Hold a parasol's runner up, and let a thumb release it with at most 15 N. Heights are from the runner's foot when held, x from the shaft's axis.

The shaft is 17.9 mm, with a slot 2.5 mm wide on the +x side. Its floor is at x = 4 from -90 up, at x = 0 from -72, and at x = -6 from -16 to +2. A 1.9 mm hole crosses the shaft along x at -90. A 2 mm pin crosses the slot at x = 5, height -7, as an outward stop.

The runner's bore is 18.8 mm, its foot a flat ring out to 14 mm radius. It presses down with up to 50 N and must never push the catch in. A hand can lift it 2 mm off the catch, up to a stop peg. Coming up from below, its chamfered mouth has to press the catch flush by itself. Damp hands, light rain. 5,000 a year.

One bent wire can be spring, ramp and shoulder together. I use 2 mm stainless spring steel 301, all bends in one plane with a 3 mm inside radius.

The leg presses into the 1.9 mm hole. The arm rises at x = 7, leans out as a ramp over the last 35 mm and turns back as a level shoulder at zero. The runner bears on it from 9.4 mm outward, outboard of the arm, so its load turns the wire out and not in. A 10 mm tail hooks down behind the pin and stops there.

To be flush the nose moves 7.3 mm: 3 × 190,000 × 0.785 × 7.3 / 85³ = 5 N, which leaves room for some preload. That is with the runner lifted off the shoulder. Left bearing with 50 N, it would add 0.3 × 50 = 15 N of friction, 20 N in all and too much, so the hand lifts the runner first and then the thumb presses. Wire of 3 mm would need about 27 N. Under 50 N the nose sees 50 × 5.8 / 0.785 = 370 MPa, low for spring wire.

The model, in OpenSCAD:

```openscad
/*
Catch. A spring wire: leg, sunk arm, ramp, square shoulder, and a tail that hooks behind the catch pin.
The shoulder lies outboard of the arm, so the runner's load turns it out against the pin.
*/

$fn = 96;

WIRE_D = 2;
WIRE_BEND = 4;
CATCH_L = 90;
RAMP_L = 35;
TAIL_L = 10;
LEG_X = -7;
ROOT_X = 7;
NOSE_X = 16.5;
TAIL_X = 3;
CATCH_PATH = [
    [LEG_X, -CATCH_L],
    [ROOT_X, -CATCH_L],
    [ROOT_X, -RAMP_L],
    [NOSE_X, -WIRE_D / 2],
    [TAIL_X, -WIRE_D / 2],
    [TAIL_X, -TAIL_L]
];

// direction of travel from a to b, in the XZ plane
function heading(a, b) = atan2(b[1] - a[1], b[0] - a[0]);

// stations [x, z, heading] along the bend at corner p, between a and b
function bend(a, p, b, r) =
    let (
        h = heading(a, p),
        dh = heading(p, b) - h,
        turn = atan2(sin(dh), cos(dh)),
        side = sign(turn),
        setback = r * tan(abs(turn) / 2),
        c = p - setback * [cos(h), sin(h)] + side * r * [-sin(h), cos(h)],
        steps = ceil($fn * abs(turn) / 360)
    )
    [for (k = [0 : steps])
        let (t = h + turn * k / steps)
        [c[0] + side * r * sin(t), c[1] - side * r * cos(t), t]];

// round wire of diameter d along a path of [x, z] points, corners bent to radius r
module wire(path, d, r) {
    last = len(path) - 1;
    stations = concat(
        [[path[0][0], path[0][1], heading(path[0], path[1])]],
        [for (i = [1 : last - 1]) each bend(path[i - 1], path[i], path[i + 1], r)],
        [[path[last][0], path[last][1], heading(path[last - 1], path[last])]]
    );
    n = $fn;
    m = len(stations);

    points = [
        for (s = stations, j = [0 : n - 1])
            let (a = 360 * j / n, u = d / 2 * cos(a))
            [s[0] - u * sin(s[2]), d / 2 * sin(a), s[1] + u * cos(s[2])]
    ];
    sides = [
        for (i = [0 : m - 2], j = [0 : n - 1])
            let (
                k = (j + 1) % n,
                p0 = i * n + j,
                p1 = i * n + k,
                p2 = (i + 1) * n + k,
                p3 = (i + 1) * n + j
            )
            each [[p0, p1, p2], [p0, p2, p3]]
    ];
    ends = [
        [for (j = [n - 1 : -1 : 0]) j],
        [for (j = [0 : n - 1]) (m - 1) * n + j]
    ];

    polyhedron(points = points, faces = concat(sides, ends), convexity = 6);
}

module catch() {
    wire(CATCH_PATH, WIRE_D, WIRE_BEND);
}

catch();
```
